- Job: span a 19-inch rack and carry cable bundles tied to it, keeping their weight off the plugs.
- Datum: the centre of the bar's back face; x along the bar, z up.
- Rails: flat faces outward from x = ±225 mm. The bar may be mounted facing either way.
- Fixing: one M6 screw with a 12 mm washer at each of x = ±232.55 mm, z = 0. The distance between screws varies by ±1.5 mm.
- Length: 482.6 mm, the standard panel width. Room: 22.2 mm high, 12 mm deep.
- Ties up to 4.8 mm wide and tape up to 20 mm; at least eight bundles side by side, none creeping more than 40 mm.
- Load: 50 N at x = 0, acting down, off the rails or onto them. Movement 3 mm at most, with no lasting bend.
- Mass: under 200 g.
- Dry indoor use among black equipment; handled bare-handed.
- Quantity: 3,000 a year, at low cost.

A flat strip within 200 g bows far too much under a 50 N pull if its ends tilt at the screws, so the bar is a channel 9 mm deep with flat ears. Its 306 mm⁴ at a slot keeps the bow to about 1.7 mm; twist is still to be tested.

It is S235 sheet, 1.52 mm thick, laser cut, bent twice on a press brake and powder coated black. A die does not pay at 3,000 a year.

Ten 35.5 × 8 mm slots at mid-height take the ties and tape, and their ends limit creep. The 11 × 6.8 mm mounting slots absorb the rails' error.

The flanges are 442 mm long and their end blends run out at 448.6 mm, so a centred bar passes between the rails. There are no bend reliefs: they would take about a quarter of each ear's root, where the flanges no longer stiffen it. Blends of 3.3 mm keep its full 21.4 mm, but need inspecting for cracks.

The part in CadQuery (millimetres):

```python
"""Bar. A slotted channel with two flat ears; its back lies on y = 0 and its flanges point to -y."""

import cadquery as cq

LENGTH = 482.6            # panel width of the 19-inch rack, EIA-310 / IEC 60297
HEIGHT = 21.4             # half a rack unit of 44.45, less 0.8 of room, EIA-310
DEPTH = 9
SHEET = 1.52              # 16 gauge steel
BEND_R = 1.3              # inside radius of both bends
FLANGE_LENGTH = 442       # passes the 450 between the rack's posts, EIA-310
CORNER_R = 2.5            # ears and flanges
BLEND_R = 3.3             # the bends have no reliefs: each draws the ear's edge round into the flange
ROOT_R = 1.5              # that corner in the flat blank, before bending opens it out
BEND_LENGTH = FLANGE_LENGTH + 2 * ROOT_R
MOUNT_SPAN = 465.1        # the rack's hole columns, EIA-310
MOUNT_L, MOUNT_W = 11, 6.8    # for M6 rack screws
TIE_L, TIE_W = 35.5, 8
TIE_PITCH, TIE_COUNT = 40.5, 10

# Channel
channel_length = FLANGE_LENGTH + 4 * BLEND_R
inside = (
    cq.Workplane("XY", origin=(0, -SHEET - DEPTH, 0))
    .box(channel_length, DEPTH, HEIGHT - 2 * SHEET, centered=(True, False, True))
    .edges("|X and >Y")
    .fillet(BEND_R)
)
bar = (
    cq.Workplane("XY", origin=(0, -DEPTH, 0))
    .box(channel_length, DEPTH, HEIGHT, centered=(True, False, True))
    .edges("|X and >Y")
    .fillet(BEND_R + SHEET)
    .cut(inside)
)

# Ends of the flanges, blended into the web and rounded at their free corners
ends = (
    cq.Workplane("XY", origin=(0, -SHEET - DEPTH, 0))
    .rarray(FLANGE_LENGTH + 2 * DEPTH, 1, 2, 1)
    .box(2 * DEPTH, 2 * DEPTH, 2 * HEIGHT)
    .edges("|Z")
    .fillet(BLEND_R)
)
bar = bar.cut(ends).edges("|Z and <Y").fillet(CORNER_R)

# Ears, in the plane of the web and at full height down to their roots
ears = (
    cq.Workplane("XZ")
    .rect(LENGTH, HEIGHT)
    .extrude(SHEET)
    .edges("|Y")
    .fillet(CORNER_R)
    .cut(cq.Workplane("XZ").rect(BEND_LENGTH, HEIGHT).extrude(SHEET))
)
bar = bar.union(ears)

# Tie slots and mounting slots
tie_slots = (
    cq.Workplane("XZ")
    .rarray(TIE_PITCH, 1, TIE_COUNT, 1)
    .slot2D(TIE_L, TIE_W)
    .extrude(SHEET)
)
mount_slots = (
    cq.Workplane("XZ")
    .rarray(MOUNT_SPAN, 1, 2, 1)
    .slot2D(MOUNT_L, MOUNT_W)
    .extrude(SHEET)
)
result = bar.cut(tie_slots).cut(mount_slots)
```
